We need the middle one of three palm panels for a robot hand that cups its palm; ten a year, used indoors.

Coordinates in mm: x toward the thumb, y behind the palm face, z from the wrist edge up.

- Thumb-side hinge: foot at x 0.2, z 22.5, leaning 1.9° away from the thumb.
- Little-finger-side hinge: foot at x −17.5, z 13, leaning 5.7° the same way.
- Both axes lie at y 1.5 and take a 1.2 mm wire. Each hinge has seven knuckles at 10.9 pitch; the panel nearer the thumb owns the lowest. Each turns 15°.
- The little-side wire ends in a 4.5 mm hook, 68.4 above the hinge's foot, which this panel must house.
- A circuit board lies at y 3, held by 1.6 mm screws with 2.8 mm heads at (x, z) = (−13.5, 84.8) and (−14.9, 5).
- The back cover meets the wrist wall at y 20.

A push on the finger puts up to 35 N across one hinge knuckle.

The panel is a visible skin, a hinge leaf and a clamp for the board in one. At ten a year it is printed in resin, standing on its wrist edge so that the hinge bores are upright.

The plate is 3 mm thick, which fills the space from palm face to board and gives 3 mm hinge knuckles round the axes at half depth. A 1.4 mm bore lets the wire turn and leaves 0.8 mm of wall. By the ownership rule this panel carries three knuckles on the thumb side and four on the other. Each is 10.7 mm long, except the topmost, which the panel's upper edge cuts short; 0.2 mm remains between neighbours. The seams keep 0.25 mm on this side.

The hook slides down a slot in the back and is turned into a pocket, which the board then closes; no glue is needed. Both screw heads sink 1.7 mm into the palm face. At the wrist a 1.6 mm wall rises to the cover.

The model, in FreeCAD:

```python
"""Ring panel."""

import math
import FreeCAD as App
import Part
from FreeCAD import Vector

UNDER = 0.01  # bore() draws its holes this much under size; here it only adds lead-ins to the hinge bores, which are drawn at full size
PLAY = 0.2  # between faces that pass each other
PANEL_T = 3.0
RAYS = {"ring": (-14.2, 96.7, -3.5)}  # knuckle x, z and fan angle
PALM_CORNERS = {"left": (-36.6, 4.4, 9.5), "wrist": (-14.0, 0.0, 60.0), "right": (37.2, 0.0, 2.6)}  # x, z, radius
LEFT_SLOPE, RIGHT_SLOPE, WALL = 8.1, 3.3, 1.6
TRAY_ROWS = [(0, 0, 0, 0), (7, 1.0, 1.3, 0), (14, 1.1, 2.3, 0), (20, 0.5, 2.5, 0)]
SPLIT = TRAY_ROWS[-1][0]
FRONT_EDGE = [(-55, 78.4), (-48, 78.4), (-42.4, 78.6), (-35.7, 79.3), (-30.7, 81.5), (-25.7, 85.3), (-20, 88.1), (-14, 89), (-7.9, 90), (-2.5, 92.6), (4.5, 93.5), (13, 93.6), (19.7, 92.4), (24.8, 90.2),
              (29.9, 89), (36.7, 88.5), (48, 88.3)]
HINGES = {"ring": (0.2, 22.5, -1.9), "little": (-17.5, 13.0, -5.7)}  # x and z of the lowest knuckle's foot, lean
HINGE_PITCH = 10.9
HINGE_KNUCKLES = 7
HINGE_WIRE = 1.2
SEAM = 0.25
WIRE_TIP, HOOK_Z, HOOK_R, HOOK_L, HOOK_TURN = 2.0, 68.4, 1.8, 4.5, 12  # the wire's hook lies in a pocket of the panel and rises to the board, which shuts it in
TOP_SCREW = 11.9  # below each knuckle
WRIST_SCREWS = {"ring": [(-14.9, 5.0)]}
SCREW_L = 8.0
SCREW_HEAD = 2.8
SCREW_CLEAR = 1.9
SCREW_SUNK = 1.7
FAR = 150


def sin(degrees):
    return math.sin(math.radians(degrees))


def cos(degrees):
    return math.cos(math.radians(degrees))


def slab(x0, x1, y0, y1, z0, z1):
    corner = Vector(min(x0, x1), min(y0, y1), min(z0, z1))
    return Part.makeBox(abs(x1 - x0), abs(y1 - y0), abs(z1 - z0), corner)


def round_y(d, y0, y1, x=0.0, z=0.0):
    return Part.makeCylinder(d / 2, y1 - y0, Vector(x, y0, z), Vector(0, 1, 0))


def round_z(d, z0, z1, x=0.0, y=0.0):
    return Part.makeCylinder(d / 2, z1 - z0, Vector(x, y, z0))


def bore(d, mouth, along, depth, lead):
    """A hole for a drill or reamer of size d, with a lead-in chamfer at its mouth."""
    r = (d - UNDER) / 2
    return Part.makeCylinder(r, depth, mouth, along).fuse(Part.makeCone(r + lead, r, lead, mouth, along))


HINGE_FRAMES = {name: App.Placement(Vector(x, PANEL_T / 2, z), App.Rotation(Vector(0, 1, 0), lean)) for name, (x, z, lean) in HINGES.items()}
BORDERS = {"ring": ("little", "ring")}  # the hinges on a section's left and right


def on_ray(name, x, z):
    x0, z0, fan = RAYS[name]
    return x0 + x * cos(fan) + z * sin(fan), z0 - x * sin(fan) + z * cos(fan)


def panel_screws(part):
    return [on_ray(part, 0, -TOP_SCREW)] + WRIST_SCREWS[part]


def palm_outline(y, left, right, wrist, inset=0.0):
    """The outline of the whole palm at depth y, running on above the knuckles."""
    (x0, z0, r0), (x1, z1, r1), (x2, z2, r2) = PALM_CORNERS.values()
    left, right, wrist, top = left - inset, right - inset, wrist - inset, 110 + inset
    points = [
        Vector(x0 - left - (top - z0 + wrist) * math.tan(math.radians(LEFT_SLOPE)), y, top),
        Vector(x0 - left, y, z0 - wrist),
        Vector(x1, y, z1 - wrist),
        Vector(x2 + right, y, z2 - wrist),
        Vector(x2 + right + (top + wrist) * math.tan(math.radians(RIGHT_SLOPE)), y, top),
    ]
    edges = []
    at = points[0]
    for i, r in enumerate((r0 - inset, r1, r2 + y / 10 - inset), 1):
        corner = points[i]
        back = (points[i - 1] - corner).normalize()
        ahead = (points[i + 1] - corner).normalize()
        half = back.getAngle(ahead) / 2
        inward = (back + ahead).normalize()
        start = corner + back * (r / math.tan(half))
        end = corner + ahead * (r / math.tan(half))
        middle = corner + inward * (r / math.sin(half) - r)
        edges.append(Part.LineSegment(at, start).toShape())
        edges.append(Part.Arc(start, middle, end).toShape())
        at = end
    edges.append(Part.LineSegment(at, points[-1]).toShape())
    edges.append(Part.LineSegment(points[-1], points[0]).toShape())
    return Part.Wire(edges)


def palm_body(rows, inset=0.0):
    return Part.makeLoft([palm_outline(*row, inset) for row in rows], True, False, False, 8)


def territory(part, gap=SEAM):
    """The strip of the palm between a section's seams."""
    edges = []
    for hinge, s in zip(BORDERS[part], (1, -1)):
        x, z, lean = HINGES[hinge]
        edges.append([(x + s * gap, -5), (x + s * gap, z), (x + s * gap + 100 * sin(lean), z + 100 * cos(lean))])
    points = [Vector(x, 0, z) for x, z in edges[1] + edges[0][::-1]]
    return Part.Face(Part.makePolygon(points + points[:1]))


def above(edge):
    """All that lies above a top edge."""
    points = [Vector(x, 0, z) for x, z in edge]
    curve = Part.BSplineCurve()
    curve.interpolate(points)
    sky = Part.makePolygon([points[-1], Vector(points[-1].x, 0, 120), Vector(points[0].x, 0, 120), points[0]])
    return Part.Face(Part.Wire([curve.toShape()] + sky.Edges))


def through(outline, y0, y1):
    """Extrudes an outline in (x, z) between two depths."""
    return outline.translated(Vector(0, y0, 0)).extrude(Vector(0, y1 - y0, 0))


def tray():
    """The palm face with its outer walls."""
    palm = palm_body(TRAY_ROWS)
    rim = [e for e in palm.Edges if e.CenterOfMass.y < 0.01 and e.CenterOfMass.z < 100]
    palm = palm.makeFillet(0.7, rim)
    hollow = palm_body([(y + 0.1 * (y == SPLIT), *rest) for y, *rest in TRAY_ROWS], WALL)
    hollow = hollow.cut(slab(-FAR, FAR, -1, PANEL_T, -5, FAR))
    return palm.cut(hollow)


def knuckle(s, z0, z1):
    """A hinge knuckle, rounded about the wire and joined to the panel on side s."""
    r = PANEL_T / 2
    sides = Part.makePolygon([Vector(0, -r, z0), Vector(s, -r, z0), Vector(s, r, z0), Vector(0, r, z0)])
    nose = Part.Arc(Vector(0, r, z0), Vector(-s * r, 0, z0), Vector(0, -r, z0)).toShape()
    return Part.Face(Part.Wire(sides.Edges + [nose])).extrude(Vector(0, 0, z1 - z0))


part = "ring"

piece = tray().common(through(territory(part), -1, SPLIT + 1))
for hinge, s in zip(BORDERS[part], (1, -1)):
    frame = HINGE_FRAMES[hinge].toMatrix()
    cuts = []
    for k in range(HINGE_KNUCKLES):  # the section on the thumb side has the lowest knuckle
        z0, z1 = k * HINGE_PITCH, (k + 1) * HINGE_PITCH
        if (k % 2 == 0) == (s == 1):
            piece = piece.fuse(knuckle(s, z0 + PLAY / 2, z1 - PLAY / 2).transformed(frame))
        else:
            cuts.append(slab(-s, s * (PANEL_T / 2 + PLAY), -2, 2, z0 - PLAY / 2, z1 + PLAY / 2))
    cuts.append(round_z(HINGE_WIRE + PLAY, WIRE_TIP - PLAY, 80))
    for k in range(0 if s == 1 else 1, HINGE_KNUCKLES - 1, 2):
        cuts.append(bore(HINGE_WIRE + PLAY, Vector(0, 0, (k + 1) * HINGE_PITCH - PLAY / 2), Vector(0, 0, -1), 1, PLAY))
    if s == 1:  # the hook slides down a slot in the back, and is turned into its pocket
        half = (HINGE_WIRE + PLAY) / 2
        cuts.append(slab(-half, half, 0, PANEL_T, HOOK_Z - HOOK_R + 0.3, 80))
        pocket = slab(0, HOOK_L + PLAY, -half, PANEL_T, HOOK_Z - HOOK_R + 0.3, HOOK_Z + half)
        cuts.append(pocket.rotated(Vector(0, 0, 0), Vector(0, 0, 1), HOOK_TURN))
    for tool in cuts:
        piece = piece.cut(tool.transformed(frame))

piece = piece.cut(through(above(FRONT_EDGE), -1, PANEL_T + 0.1))

# Counterbore and clearance hole for each screw
for x, z in panel_screws(part):
    piece = piece.cut(round_y(SCREW_HEAD + PLAY, -1, SCREW_SUNK, x, z))
    piece = piece.cut(round_y(SCREW_CLEAR, 0, SCREW_SUNK + SCREW_L + 1, x, z))

result = piece.removeSplitter()
Part.show(result)
```
